Please design the instrument tray of a small inspection quadcopter. It carries 50 g of changing instruments, a 13 g computer underneath and an 18 x 12 mm radio receiver held up high.

The datum is the centre of the aluminium deck's top face, x sideways, y rearward, z up. Four posts, 5.5 mm across and tapped M3, stand on a 30.5 mm square round the datum, with their tops at z 11. The deck also has 3.4 mm holes at x ±27, y -54, open from below. The computer is 65 x 30 mm with holes on 58 x 23 mm, centred at y -33.6. The top of its board must lie at z 9, so that its chip meets a heat sink. The battery's front face is at y 35.5 and its top at z 36.5; keep the instruments off it. Hard landings reach 18 g. The air is dry and dusty. We need 20 a year.

The tray has features on every side: a wall, an overhanging box, and legs and bosses underneath. Sintered PA12 makes them in one piece without supports or a tool, which suits 20 a year.

The plate is 4 mm thick with rails up to 7 mm. Collars 1.5 mm deep find the four posts, and counterbores sink the screw heads by 2 mm. The plate reaches 43 mm ahead of the front posts, so two legs, 11 mm long, carry the front down to the deck. They have holes for threaded inserts. Four 2 mm bosses set the computer's board at z 9.

A 3 mm wall, 35.5 mm high, separates instruments and battery. Gussets of 3.5 mm brace it, with windows to save mass. The receiver's open box, 27.5 mm square with 1 mm walls, sits at the top of the wall, with a gap in its back for the plug. Six 3 mm holes take the instruments, by M2 inserts 4 mm long, melted in flush with the plate's top. The front two holes, at y -35.5, open only 2 mm above the computer's board: a nut has no room there, and a long screw would short the board. So no instrument screw may reach more than 5 mm below the plate's top, which leaves 1 mm of air.

CAD program (CadQuery, mm):

```python
"""Tray. The payload tray with its back wall and the receiver's box; z = 0 is its underside."""

import cadquery as cq

SIDES = (1, -1)
CORNERS = ((1, -1), (1, 1), (-1, 1), (-1, -1))  # front left, rear left, rear right, front right
CLEAR_M3 = 3.4
INSERT_HOLE = 4.6
ROTOR_OFFSET = 54.5
POST_D = 5.5
COLLAR_H = 1.5
FRAME_Z, FRAME_T = 46, 3
DECK_Z = FRAME_Z + FRAME_T
STACK_PITCH = 30.5  # the standard flight-stack square
STACK = [(sx * STACK_PITCH / 2, sy * STACK_PITCH / 2) for sx, sy in CORNERS]
TRAY_Z, TRAY_T, TRAY_HALF, TRAY_FRONT, TRAY_CHAMFER = 60, 4, 30.5, -58, 5
RAIL_T, RAIL_H, CHEEK_T = 2, 7, 3.5
WALL_Y, WALL_T, WALL_H = 30, 3, 35.5
GUSSET_FOOT, GUSSET_TOP, GUSSET_BAR = 7, 33, 4
WALL_SLOT_X, WALL_SLOT_Z, WALL_SLOT_LENGTH, WALL_SLOT_H, GROOVE_W = 16, 15, 26, 3, 4
BOX_W, BOX_D, BOX_Z, BOX_H, BOX_T = 27.5, 27.5, 33.5, 9, 1
COUNTERBORE_D, COUNTERBORE_H, PAYLOAD_HOLE = 9.4, 2, 3
PAYLOAD_HOLES = [(sx * x, y) for sx in SIDES for x, y in ((20, 10), (STACK_PITCH / 2, -5), (STACK_PITCH / 2, -5 - STACK_PITCH))]
EAR_Y, EAR_D = -42, 6
LEGS, LEG_W = [(sx * 27, -ROTOR_OFFSET + 0.5) for sx in SIDES], 7.5
COMPUTER_Y = -33.6
COMPUTER_DROP = 2
COMPUTER_HOLES = [(sx * 29, sy * 11.5) for sx, sy in CORNERS]  # the Pi Zero pattern, 58 x 23
UP = (True, True, False)

rail, back = TRAY_HALF + RAIL_T, WALL_Y + WALL_T
tray = (
    cq.Workplane(origin=(0, (TRAY_FRONT + back) / 2, 0))
    .box(2 * rail, back - TRAY_FRONT, RAIL_H, centered=UP)
    .edges("|Z and <Y")
    .chamfer(TRAY_CHAMFER)
)
ears = (
    cq.Workplane(origin=(0, 0, RAIL_H))
    .pushPoints([(s * (rail + 1), EAR_Y) for s in SIDES])
    .circle(EAR_D / 2)
    .extrude(-2)
)
tray = (
    tray.union(ears)
    .cut(cq.Workplane(origin=(0, 0, TRAY_T)).box(2 * TRAY_HALF, 4 * -TRAY_FRONT, RAIL_H, centered=UP))
    .union(cq.Workplane(origin=(0, WALL_Y + WALL_T / 2, 0)).box(2 * rail, WALL_T, WALL_H, centered=UP))
)

# Open gussets
upright, foot = WALL_Y - GUSSET_BAR, GUSSET_FOOT + GUSSET_BAR
window_top = RAIL_H + (upright - foot) * (GUSSET_TOP - RAIL_H) / (WALL_Y - GUSSET_FOOT)
for x in (TRAY_HALF, -TRAY_HALF - CHEEK_T):
    gusset = (
        cq.Workplane("YZ", origin=(x, 0, 0))
        .polyline([(0, 0), (back, 0), (back, WALL_H), (WALL_Y, WALL_H), (WALL_Y, GUSSET_TOP), (GUSSET_FOOT, RAIL_H), (0, RAIL_H)])
        .close()
        .extrude(CHEEK_T)
    )
    window = (
        cq.Workplane("YZ", origin=(x, 0, 0))
        .polyline([(foot, RAIL_H), (upright, RAIL_H), (upright, window_top)])
        .close()
        .extrude(CHEEK_T)
        .edges("|X and >Y and <Z")
        .fillet(2)
    )
    tray = tray.union(gusset.cut(window))

wall_slots = (
    cq.Workplane(origin=(0, WALL_Y, WALL_SLOT_Z))
    .rarray(2 * WALL_SLOT_X, 1, 2, 1)
    .box(WALL_SLOT_LENGTH, 2 * WALL_T, WALL_SLOT_H)
)
groove = cq.Workplane(origin=(0, WALL_Y, TRAY_T)).box(GROOVE_W, WALL_T, BOX_Z - TRAY_T, centered=UP)
tray = tray.cut(wall_slots).cut(groove)

# The open box, with a gap like an upside-down T for a plug in its back
box_y = WALL_Y + BOX_T / 2 - BOX_D / 2
tray = (
    tray.union(cq.Workplane(origin=(0, box_y, BOX_Z)).box(BOX_W, BOX_D, BOX_H, centered=UP))
    .cut(cq.Workplane(origin=(0, box_y, BOX_Z + BOX_T)).box(BOX_W - 2 * BOX_T, BOX_D - 2 * BOX_T, BOX_H, centered=UP))
    .cut(cq.Workplane(origin=(0, WALL_Y, WALL_H)).box(16, 2 * BOX_T, 3, centered=UP))
    .cut(cq.Workplane(origin=(0, WALL_Y, WALL_H)).box(3.5, 2 * BOX_T, 5, centered=UP))
)

# Front legs, and bosses for the computer
leg = cq.Sketch().rect(LEG_W, LEG_W, angle=45).vertices().fillet(2)
legs = cq.Workplane().pushPoints(LEGS).placeSketch(leg).extrude(DECK_Z - TRAY_Z)
leg_holes = cq.Workplane(origin=(0, 0, DECK_Z - TRAY_Z)).pushPoints(LEGS).circle(2).extrude(INSERT_HOLE + 1.5)
computer = cq.Workplane(origin=(0, COMPUTER_Y, -COMPUTER_DROP)).pushPoints(COMPUTER_HOLES)
tray = (
    tray.union(legs)
    .cut(leg_holes)
    .union(computer.circle(3.2).extrude(COMPUTER_DROP))
    .cut(computer.circle(1.5).extrude(INSERT_HOLE, combine=False))
)

# collars that find the posts
collars = cq.Workplane().pushPoints(STACK).circle(POST_D / 2 + 1.5).extrude(-COLLAR_H)
cone = cq.Solid.makeCone(POST_D / 2 + 0.5, POST_D / 2 + 0.15, COLLAR_H)
sockets = cq.Workplane(origin=(0, 0, -COLLAR_H)).pushPoints(STACK).eachpoint(lambda loc: cone.moved(loc), True)
tray = tray.union(collars).cut(sockets)

tray = (
    tray.copyWorkplane(cq.Workplane(origin=(0, 0, TRAY_T)))
    .pushPoints(STACK)
    .cboreHole(CLEAR_M3, COUNTERBORE_D, COUNTERBORE_H, TRAY_T)
    .pushPoints(PAYLOAD_HOLES)
    .hole(PAYLOAD_HOLE, TRAY_T)
    .copyWorkplane(cq.Workplane(origin=(0, 0, RAIL_H)))
    .pushPoints([(s * (rail + 1.6), EAR_Y) for s in SIDES])
    .hole(2 * 1.1, 2)
)

result = tray
```
